- Stiffens the bumper rail at each end of a 150 kg inspection robot.
- Datum: the rail's centre of curvature in plan; heights from the rail's lower edge.
- The rail is a steel strip 4 mm thick and 20 high, inner radius 406, running 55° to each side of the nose. A 6 mm cable hole pierces it at the nose, at height 10.
- Two steel supports carry the rail, 33° to each side. Over the last 32 behind the rail their lower edges lie at height 4, and they are welded to the part beneath them.
- Load: the robot's full push of 1,400 N, square on the nose.
- Keep clear of the tyres, which sweep a radius of 93 about upright axes 162.5 forward and 270 to each side.
- Keep clear of a scanner head whose front is 356 forward on the midline. Nothing may hang below the rail, since the scanner looks out 15 under it.
- Outdoors, wet.
- 120 a year.

Between its supports the rail spans 2 × 406 × sin 33° = 442 mm, so 1,400 N bends it with 155 N m. The strip alone has a section modulus of 53 mm³ and would fold. It needs depth in plan.

I lay a flat crescent of 4 mm S235 behind it, laser-cut and welded on. At the nose it is 38 mm deep: 4 × 38² / 6 = 963 mm³, or 161 MPa without counting the rail. That leaves 12 mm to the scanner head.

Towards the ends it narrows to 10 mm and stops at 50°, about 5 mm clear of the tyres' sweep. Run on to the rail's end at the same width, it would reach into that sweep.

It lies level with the rail's lower edge, so its top is at height 4, under the cable hole and against the supports' lower edges. The outer edge is 0.1 mm smaller than the rail's radius, to drop in before welding. Stitches instead of a full seam keep the rail's curve true. Bare S235 would rust in the wet, so the welded bumper is primed, sealed along the whole joint between web and rail, above and below, wiped flush underneath, and painted.

The part in build123d (millimetres):

```python
"""Bumper web."""

import math
from functools import cache
from build123d import *

PLAY = 0.1  # gap between the web and the rail
END_R = 410
BUMPER_Z = 274
BUMPER_SHEET = 4
BUMPER_WEB, WEB_ANGLE = (38, 10), 50  # its width in the middle and at the ends, where it stops short of the tyres
UP = (0, 0, 1)


def sin(degrees):
    return math.sin(math.radians(degrees))


def cos(degrees):
    return math.cos(math.radians(degrees))


@cache
def make_bumper_web():
    """A crescent that stiffens the rail from behind. z = 0 is the ground; the rail's lower edge is at BUMPER_Z."""
    outer = END_R - BUMPER_SHEET - PLAY
    middle, end = (outer - width for width in BUMPER_WEB)
    tips = lambda r: [(r * cos(WEB_ANGLE), side * r * sin(WEB_ANGLE)) for side in (-1, 1)]
    with BuildPart() as web:
        with BuildSketch(Plane.XY.offset(BUMPER_Z)):
            with BuildLine():
                for r, crown in ((outer, outer), (end, middle)):
                    ThreePointArc(tips(r)[0], (crown, 0), tips(r)[1])
                for a, b in zip(tips(outer), tips(end)):
                    Line(a, b)
            make_face()
        extrude(amount=BUMPER_SHEET, dir=UP)
    return web.part


result = make_bumper_web()
```
